- Closes a small junction box on the side of a laboratory instrument, where the leads of the level sensors plug in.
- Datum: centre of the box on the instrument's side face; x to the rear, y up, z outward. The face ends at x = 34, and the box stands out beyond it to the rear.
- Mounting plate: 1.5 mm thick on that face, x from -39.7 to 36.85, y ±75.7. A tab on its rear edge, outer face at x = 39.85, offers an M4 thread that faces rearward at y = -63, z = 12.
- Circuit board: 78 x 112 mm, centred, top at z = 9.6.
- Six sockets face rearward at z = 17, 15.6 mm apart and centred on y = 0. Their latching 6P4C plugs are 9.65 mm wide; a finger must reach the latch.
- A 3 mm light pipe shows at the front side, y = 0, z = 20.
- Loads: knocks, and hands changing plugs.
- Solvent splashes, 15 to 32 °C.
- 800 a year.

Plate and board need a box open at the back, with all sockets on one side. I mould it in PP, which stands splashes, with 2.5 mm walls throughout and 0.5 degrees of draft.

- **Size:** 85 x 157 mm outside leaves 0.3 mm at three of the plate's edges and puts the rear wall close against its tabs, so the plate locates the cover. The cover stands 32 mm out from the instrument.
- **Rim:** it ends 0.3 mm short of the instrument, so the screws set the cover's place and the rim does not.
- **Windows:** six of 11.5 x 13 mm in the rear wall, formed by one comb-shaped slide. A plug has 0.9 mm on each side, and the height leaves room for its latch. Bars of 4.1 mm remain between them.
- **Holes:** two of 4.5 mm for the M4 screws, at y = -63 and y = 63, and one of 3 mm for the light pipe, all drilled after moulding.

Two screws hold the cover, one near each end of its rear wall. With the lower one alone, at first only its friction would keep the far end, 141 mm away, from swinging outward. PP bears some 10 MPa for long, which on the 34 mm² under the screw's head is 340 N. With a friction of 0.3 on both faces of the wall, at a radius of 3.1 mm, that makes 630 N mm, or 4.5 N at the far end. A hand or a knock brings more. The far end would then swing out until the rim 13 mm below the screw meets the instrument: with 0.3 mm of gap and 0.25 mm of play in the hole, that is up to 0.55 x 141 / 13 = 6 mm. The upper screw, 126 mm from the lower one, grips the wall with 340 x 0.3 x 2 = 204 N, which holds 204 x 126 / 141 = 182 N at the far end. If a harder knock makes the wall slip, the hole meets the screw's shank after 0.25 mm.

The upper screw needs a thread that the plate doesn't have yet. I ask the plate's designer for a second tab like the first: 12.6 mm wide, outer face at x = 39.85, with an M4 thread at y = 63, z = 12. It passes the circuit board's edge with 0.7 mm to spare.

The model, in build123d:

```python
"""Hub cover."""

from build123d import *

X, Y, Z = Vector(1, 0, 0), Vector(0, 1, 0), Vector(0, 0, 1)
CUT = Mode.SUBTRACT
T = 1.5  # sheet thickness and inside bend radius
DEPTH = 393
TOWER_W = 125
HEAD_W = 342
FRONT_D = 28
BASE_Z = 15
DECK_Z = 385
FLOOR_Z = BASE_Z + T
WALL_X = -TOWER_W + T
FRONT_RIBS, BRACE_X = (WALL_X + 4.5, -15.5), -12.5  # screw ribs of the tower front; where brace and side panel meet
PAN_T = 2
PAN_Z = FLOOR_Z + PAN_T
M4_CLEAR = 4.5
GROOVE_D = 5
GROOVE_PITCH = 28
GROOVES = [319 + GROOVE_PITCH * i for i in range(5)]
RUNNER_T = 6
RACK_X = -211
RACK_Y = 78
RACK_PITCH = 111
WELL_PITCH = 19.5
WELLS = (7, 5)
RACK_TAG_Z = 106
LINER_T = 2
RACKS = [Pos(RACK_X, RACK_Y + RACK_PITCH * i, FLOOR_Z + RUNNER_T + T + LINER_T) for i in range(3)]
OVERTRAVEL = 3
X_TRAVEL, Y_TRAVEL = (WELLS[0] - 1) * WELL_PITCH + 2 * OVERTRAVEL, 2 * RACK_PITCH + (WELLS[1] - 1) * WELL_PITCH + 2 * OVERTRAVEL
GUIDE_H = 13
BEAM_Z = 333.5
BEAM_W = 40
BEAM_T = 3
NOZZLE_AT = (4, -20, -48)
CARRIAGE_H = 27
BEAM_Y = RACK_Y - 2 * WELL_PITCH - OVERTRAVEL + Y_TRAVEL - NOZZLE_AT[1]
CARRIAGE = Pos(RACK_X + X_TRAVEL / 2 - NOZZLE_AT[0], BEAM_Y, BEAM_Z - GUIDE_H - CARRIAGE_H / 2)
Y_SCREW_X = -178
Y_MOTOR_Y = 359
HUB_W, HUB_H, HUB_D, HUB_WALL = 85, 157, 32, 2.5
HUB = Plane((0, 359, 368), x_dir=Y, z_dir=X).location
HUB_PORTS, HUB_LAMP_Z, HUB_PORT_Z = [15.6 * (2.5 - i) for i in range(6)], 20, 17


def spots(way, *points):
    """Places on a face that looks along way."""
    return [Plane(p, z_dir=way).location for p in points]


def seat(point, way, across):
    return Plane(point, x_dir=across, z_dir=way).location


def grid(w, h, z=0):
    return [Pos(x, y, z) for x in sorted({-w / 2, w / 2}) for y in sorted({-h / 2, h / 2})]


def on(place, places):
    return [place * p for p in places]


def behind(places, grip=T):
    """The same places on the far side of a wall."""
    return [p * Location((0, 0, -grip), (180, 0, 0)) for p in places]


X_RAIL, X_BLOCK = (seat((CARRIAGE.position.X - s, BEAM_Y, BEAM_Z), -Z, X) for s in (X_TRAVEL / 2, 0))
Y_RAIL, Y_BLOCK = (seat((-TOWER_W, BEAM_Y - s, 358), -X, Y) for s in (Y_TRAVEL / 2, 0))
MIXER = Pos(-45, 135, PAN_Z)
DETECTOR, AIR_PUMP, RELIEF = (seat((WALL_X, y, z), X, Y) for y, z in ((315, 200), (110, 200), (120, 95)))
READER = seat((-TOWER_W, RACKS[1].position.Y, RACKS[1].position.Z + RACK_TAG_Z), -X, Y)
HOMES = [seat((X_BLOCK.position.X - 8, BEAM_Y + BEAM_W / 2 + BEAM_T, BEAM_Z - 12), -Y, X), seat((Y_SCREW_X - 43, BEAM_Y + 15, BEAM_Z + BEAM_T + 9), -Z, X)]
UNIT_HOLES = {"mixer": grid(0, 24), "detector": grid(90, 70), "air pump": grid(40, 0), "relief": grid(36, 0),
              "reader": grid(260, 0), "x rail": grid(125, 0), "y rail": [Pos(x, 0) for x in (-150, 0, 150)], "x home": grid(12, 0), "y home": grid(12, 0)}
M4X8 = {
    "side top": spots(X, (BRACE_X + T, 42, 299)),
    "brace": spots(Y, *[(x, FRONT_D + T, z) for x in FRONT_RIBS for z in (200, 258)]),
    "brace top": spots(Z, *[(x, 62, DECK_Z + T) for x in (-92, -26)]),
    "rail low": spots(X, *[(-GROOVE_D, y, GROOVES[0]) for y in (35, 380)]),
    "rail top": spots(X, *[(-GROOVE_D, y, 458) for y in (95, 380)]),
    "wall foot": spots(Z, *[(-113, y, FLOOR_Z + T) for y in (50, 170, 355)]),
    "wall top": spots(Z, *[(-113, y, DECK_Z + T) for y in (90, 220, 370)]),
    "back base": spots(Y, *[(x, DEPTH, 26) for x in (-115, -75, -35)]),
    "back side": spots(Y, *[(-12, DEPTH, z) for z in (100, 260)]),
    "back wall": spots(Y, *[(-113, DEPTH, z) for z in (100, 320)]),
    "back deck": spots(Y, *[(x, DEPTH, 375) for x in (-320, -30)]),
    "back hood": spots(Y, *[(x, DEPTH, 457) for x in (-320, -30)]),
    "hood": spots(-X, *[(-HEAD_W, y, 397) for y in (70, 365)]),
    "bracket": spots(Z, *[(Y_SCREW_X + x, Y_MOTOR_Y - 13, DECK_Z + T) for x in (-26, 26)]),
    "hub": on(HUB, spots(X, *[(HUB_W / 2 - 0.1, y, 12) for y in (-63, 63)])),  # one alone would let the cover's far end swing out
    "front": spots(-X, *[(-TOWER_W, 17, z) for z in (175, 270)]),
    **{key: behind(on(place, UNIT_HOLES[key]), {"x rail": BEAM_T, "x home": BEAM_T, "mixer": T + PAN_T}.get(key, T))
       for key, place in zip(UNIT_HOLES, (MIXER, DETECTOR, AIR_PUMP, RELIEF, READER, X_RAIL, Y_RAIL, *HOMES))},
}


def rods(places, d, start, end, mode=Mode.ADD):
    with Locations(*[p * Pos(0, 0, (start + end) / 2) for p in places]):
        Cylinder(d / 2, abs(end - start), mode=mode)


def pierce(places, d):
    rods(places, d, -5, 5, CUT)


def rounded(w, h, r, at=(0, 0)):
    with BuildSketch() as sketch, Locations(at):
        RectangleRounded(w, h, r) if r else Rectangle(w, h)
    return sketch.sketch


def drafted(sketch, z0, z1, draft):
    """A sketch drawn from z0 to z1, narrowing on its way."""
    body = extrude(sketch, abs(z1 - z0), taper=draft, mode=Mode.PRIVATE)
    return Pos(0, 0, z0) * (body if z1 > z0 else body.mirror(Plane.XY))


HUB_GAP, HUB_SCREWS = 0.3, on(HUB.inverse(), M4X8["hub"])
HUB_LAMP = spots(-X, (-HUB_W / 2, 0, HUB_LAMP_Z))


def hub_windows():
    """Ways in to the jacks, for the latching 6P4C plugs of the leads."""
    inside = Plane.YZ.offset(HUB_W / 2 - HUB_WALL - 0.5)
    return [extrude(inside * rounded(11.5, 13, 1, (y, HUB_PORT_Z)), 40, dir=X, mode=Mode.PRIVATE) for y in HUB_PORTS]


def hub_shell():
    with BuildPart() as part:
        for inset, mode in ((0, Mode.ADD), (HUB_WALL, CUT)):
            with BuildPart(mode=mode) as body:
                add(drafted(rounded(HUB_W - 2 * inset, HUB_H - 2 * inset, 10 - inset), HUB_GAP, HUB_D - inset, 0.5))
                fillet(body.edges().group_by(Axis.Z)[-1], 4 - inset)
        add(hub_windows(), mode=CUT)
    return part.part


with BuildPart() as part:
    add(hub_shell())
    pierce(HUB_SCREWS, M4_CLEAR)
    pierce(HUB_LAMP, 3)

result = part.part
```
